In a self-closing tap, the length of the button's stroke sets how long the water runs. This part ends the stroke and lets a caretaker change it from 0 to 8 mm, 1 mm a turn, with a socket from above. Measured from the floor of its pocket, which is 17 mm wide and 13.5 mm deep, an M12 x 1 hole goes down 12.5 mm and the button's flat underside rests 22 mm up. A 5.95 mm steel rod slides through the middle. A spring, 16 mm outside and 13.8 inside, stands on the part and goes solid just under 8 mm. The button lands with up to 150 N, and a side knock puts some 230 N on the part's top through the rod. The setting must not drift over years of pushes. 20,000 a year.

The rod slides here without oil, so the bush is acetal, turned from bar with bore, thread and flange in one chucking.

Fully screwed in, its top must stand 14 mm above the pocket's floor to leave 8 mm of stroke. A 4 mm flange and a 10 mm neck make that up. The spring stands on the flange round the neck, and is never pressed shorter than the neck's 10 mm, clear of solid.

The neck is a hexagon, 10 mm across flats, so it is both stop and socket drive. Its end has 57 mm² round the bore, and 150 N gives 2.6 MPa.

The 6.1 mm bore runs the full 26 mm, which guides the rod well. A side knock bends the bush most at the thread's relief: 230 N x 15 mm / 104 mm³ = 33 MPa, about half of what acetal bears.

A groove in the flange takes an O-ring of 1.5 mm cord, squeezed by 20% in the pocket. Its friction holds the setting.

The model, in OpenSCAD:

```openscad
// Stop bush.

$fn = 96;

BUSH_THREAD = 12;
RELIEF_W = 1.5;
RELIEF_DEPTH = 0.7;
THREAD_LEAD = 0.7;
GLAND = 1.2;
GLAND_W = 2.2;
POCKET_D = 17;
GUIDE_D = 6;
BUSH_D = POCKET_D - 0.2;
BUSH_BORE = GUIDE_D + 0.1;
BUSH_FLANGE = 4;
BUSH_STUD = 12;
BUSH_NECK = 10;
KEY_AF = 10;  // the neck's hexagon takes a 10 mm socket

eps = 0.01;

// Round piece, from the (diameter, height) corners of its half section.
module section(outline) {
    rotate_extrude()
        polygon([for (p = outline) [p[0] / 2, p[1]]]);
}

// Outline of a male thread from its shoulder to its end, with relief and chamfers.
function spigot(d, shoulder, end, relief = RELIEF_W) =
    let (way = end > shoulder ? 1 : -1, root = d - 2 * RELIEF_DEPTH)
    [
        [root, shoulder],
        [root, shoulder + way * relief],
        [d, shoulder + way * relief],
        [d, end - way * THREAD_LEAD],
        [d - 2 * THREAD_LEAD, end]
    ];

BUSH_GLAND_D = POCKET_D - 2 * GLAND;

flange = concat(
    [[0, BUSH_FLANGE], [BUSH_D, BUSH_FLANGE], [BUSH_D, 0]],
    spigot(BUSH_THREAD, 0, -BUSH_STUD),
    [[0, -BUSH_STUD]]
);

module groove() {
    translate([0, 0, BUSH_FLANGE / 2])
        difference() {
            cylinder(d = POCKET_D, h = GLAND_W, center = true);
            cylinder(d = BUSH_GLAND_D, h = GLAND_W + 2 * eps, center = true);
        }
}

corner_r = KEY_AF / 2 / cos(30);

module neck() {
    translate([0, 0, BUSH_FLANGE])
        rotate(30)
            cylinder(r = corner_r, h = BUSH_NECK, $fn = 6);
}

module bush() {
    difference() {
        union() {
            section(flange);
            neck();
        }
        groove();
        translate([0, 0, -BUSH_STUD - eps])
            cylinder(d = BUSH_BORE, h = BUSH_STUD + BUSH_FLANGE + BUSH_NECK + 2 * eps);
    }
}

bush();
```
